- One of a pair of parallel links between a sliding carriage and a platform. All links of a robot must have the same length, or the platform tilts or shifts.
- Each end: a rod end with an M8 female thread, 16 mm deep, sold right- or left-handed. Its end face is 36 mm from the centre of its ball. A lock nut 6.8 mm high secures it.
- Ball centres: 360 mm apart, to be set on a jig with both rod ends already in place.
- Load: up to 400 N, pull or push, and an estimated 900 N in an end stop.
- The twin link runs parallel, 80 mm away.
- Handled by students; no coating that can flake.
- 120 a year.

Equal length matters more here than strength, so the length is adjustable. One end has a right-hand M8 thread and the other a left-hand one. Turning the rod then moves both rod ends at once, 2.5 mm per turn, without taking the link apart.

The rod is 8 mm bright stainless bar, 312 mm long, so each end sits 12 mm deep in its rod end when the balls are 360 mm apart. Each thread is 23 mm long: 12 mm engaged, 6.8 mm for the lock nut and 4 mm to spare.

Under push it could buckle at about 9.87 x 200,000 x 201/360² = 3,060 N, over three times the 900 N of an end stop.

Two flats, 7 mm across and 10 mm long, sit near one end for the spanner, 4 mm clear of the thread. Threads and chamfers are turned, and the flats milled.

The part in CadQuery (millimetres):

```python
"""Link rod. Both ends are threaded M8, the lower one left-handed: turning the rod by its flats sets the link's length."""

import cadquery as cq

LINK_L = 360
LINK_D = 8
LINK_STUD = 23
LINK_ENGAGED = 12
LINK_AF, LINK_FLAT_L, LINK_FLAT_GAP = 7, 10, 4  # spanner flats
EYE_L = 36
LINK_ROD_L = LINK_L - 2 * (EYE_L - LINK_ENGAGED)


def flats(part, across, z, length):
    """Cuts two spanner flats, square to y, on the round part."""
    cutters = (
        cq.Workplane("XY", origin=(0, 0, z))
        .pushPoints([(0, side * across) for side in (-1, 1)])
        .rect(2 * across, across)
        .extrude(length)
    )
    return part.cut(cutters)


LINK_CHAMFER, LINK_FLAT_Z = 0.9, LINK_ROD_L / 2 - LINK_STUD - LINK_FLAT_GAP - LINK_FLAT_L

rod = (
    cq.Workplane("XY")
    .circle(LINK_D / 2)
    .extrude(LINK_ROD_L / 2, both=True)
    .faces("<Z or >Z")
    .edges()
    .chamfer(LINK_CHAMFER)
)
rod = flats(rod, LINK_AF, LINK_FLAT_Z, LINK_FLAT_L)

result = rod
```
